A small mill moves each axis with two 0.9 mm steel ropes on one drum: as one winds on, the other winds off. Design the drum. It sits on a 5.98 mm shaft that has a flat near its free end. From that end, the drum may reach to 23 mm, where it meets a bearing's inner ring, 7.7 mm across; the shield round that ring lies 0.3 mm further back, and the bearing's fixed rim, from 10.2 mm across outward, is level with the ring. The ropes run about a plane at 14 mm. One turn must move 50 mm of rope, and the longest axis needs 406 mm. The rope asks for wheels of at least 15 times its diameter. Together the ropes pull with up to 210 N, and the drum passes 0.56 N m. The rope ends carry small ferrules. It must come off the shaft with a hexagon key. At three a machine, 6,000 are made yearly.

Fifty millimetres a turn puts the rope's centre at 7.95 mm radius, or 17.7 rope diameters across, which satisfies the rope. I turn the drum from 6061-T6 and hard anodise it, because steel rope would wear bare aluminium. Barrel, groove and bore are cut in one holding, so they run true.

The barrel is 16 mm long with a helical groove of 1.2 mm pitch, which keeps neighbouring turns 0.3 mm apart. Eleven turns of rope lie between the two entry holes. The longest axis uses 8.1, so some turns always stay on to relieve the ferrules.

Each rope enters through a 1.1 mm hole. Both lead into one 2.2 mm hole drilled along the drum, which hides the ferrules and leaves 1 mm under the groove.

A 14.6 mm hub at the free end takes an M3 set screw on the shaft's flat. At the other end, a nose 8 mm across and 1 mm long touches the inner ring and keeps the barrel off the fixed rim.

The part in build123d (millimetres):

```python
"""Drum. Two ropes share its groove: one winds on as the other winds off. Each goes in at its end of the groove, to a ferrule in the long hole. The shaft's free end is at z = -55, and the bearing lies toward +z."""

import math
from build123d import *

LEAD_IN = 0.4
ROPE_D, ROPE_R = 0.9, 7.95  # 50 mm of rope a turn; 7 x 49 rope asks for wheels of 15 diameters
CHEEK_Z = -31
ROPE_PLANE = -41
SHAFT_D = 6
SHAFT_END = -55
FLANGED_RIM = 0.8
CHEEK_FLOAT = 0.2
DRUM_BARREL, DRUM_HUB, DRUM_SCREW_Z, DRUM_TURNS = 16, 14.6, -52, 11  # X works 8.1 of the turns, Y 6.1
GROOVE_PITCH, GROOVE_DEEP, GROOVE_FLOOR, GROOVE_ANGLE = 1.2, 0.35, 0.55, 60
FERRULE_HOLE, FERRULE_R, ROPE_HOLE = 2.2, 5.4, 1.1
X, Y, Z = Vector(1, 0, 0), Vector(0, 1, 0), Vector(0, 0, 1)
ON_BASE = (Align.CENTER, Align.CENTER, Align.MIN)


def frame(origin, z_dir, x_dir=None):
    """A place given by its origin and its axes."""
    return Plane(origin, x_dir or (Y if abs(Vector(z_dir).X) > 0.9 else X), z_dir).location


def point(place, x=0, y=0, z=0):
    return (place * Pos(x, y, z)).position


def way(place, direction):
    return point(place, *direction) - place.position


def outline(points, radius=0):
    with BuildSketch() as sketch:
        Polygon(*points, align=None)
        if radius:
            fillet(sketch.vertices(), radius)
    return sketch.sketch


def turned(profile, mode=Mode.ADD, place=Location()):
    """Revolves a list of (radius, z) about the z of a place."""
    revolve(place * (Plane.XZ * outline(profile).face()), Axis(place.position, way(place, Z)), mode=mode)


def holes(points, direction, d, deep):
    with Locations(*[frame(p, direction) for p in points]):
        Cylinder(d / 2, deep, align=ON_BASE, mode=Mode.SUBTRACT)


def seat(at, direction, d, length):
    """A through bore with a lead-in at both ends."""
    r = d / 2
    turned([(0, 0), (r + LEAD_IN, 0), (r, LEAD_IN), (r, length - LEAD_IN), (r + LEAD_IN, length), (0, length)], Mode.SUBTRACT, frame(at, direction))


SHAFT_STEP = CHEEK_Z - FLANGED_RIM - CHEEK_FLOAT
GROOVE_R, DRUM_TOP = ROPE_R - ROPE_D / 2, SHAFT_STEP
BARREL_R, BARREL_ENDS = GROOVE_R + GROOVE_DEEP, (ROPE_PLANE - DRUM_BARREL / 2, ROPE_PLANE + DRUM_BARREL / 2)
DRUM_ANCHORS = [(-BARREL_R, 0, ROPE_PLANE + k * DRUM_TURNS * GROOVE_PITCH / 2) for k in (-1, 1)]
GROOVE_START = DRUM_ANCHORS[0][2] - 2 * GROOVE_PITCH


def drum_profile():
    (low, high), hub = BARREL_ENDS, DRUM_HUB / 2
    return [(0, SHAFT_END), (hub - 0.3, SHAFT_END), (hub, SHAFT_END + 0.3), (hub, low), (BARREL_R, low), (BARREL_R, high), (4, high), (4, DRUM_TOP), (0, DRUM_TOP)]


def helix(section, turns, z):
    """A section in (radius, z), swept right-handed from the -x side at this height."""
    with BuildPart(mode=Mode.PRIVATE) as swept:
        sweep(Plane.XZ * section.face(), Edge.make_helix(GROOVE_PITCH, turns * GROOVE_PITCH, ROPE_R), is_frenet=True)
    return Location((0, 0, z), (0, 0, 180)) * swept.part


half = GROOVE_FLOOR / 2 + (GROOVE_DEEP + 0.1) * math.tan(math.radians(GROOVE_ANGLE / 2))
turn = helix(outline([(GROOVE_R, -GROOVE_FLOOR / 2), (BARREL_R + 0.1, -half), (BARREL_R + 0.1, half), (GROOVE_R, GROOVE_FLOOR / 2)]), 1, GROOVE_START)
with BuildPart() as drum:
    turned(drum_profile())
    for k in range(DRUM_TURNS + 4):
        add(Pos(0, 0, k * GROOVE_PITCH) * turn, mode=Mode.SUBTRACT)
    seat((0, 0, SHAFT_END), Z, SHAFT_D, DRUM_TOP - SHAFT_END)
    holes([(0, 0, DRUM_SCREW_Z)], X, 3, DRUM_HUB / 2)
    holes([(-FERRULE_R, 0, SHAFT_END)], Z, FERRULE_HOLE, DRUM_TOP - SHAFT_END)
    holes(DRUM_ANCHORS, X, ROPE_HOLE, BARREL_R - FERRULE_R)

result = drum.part
```
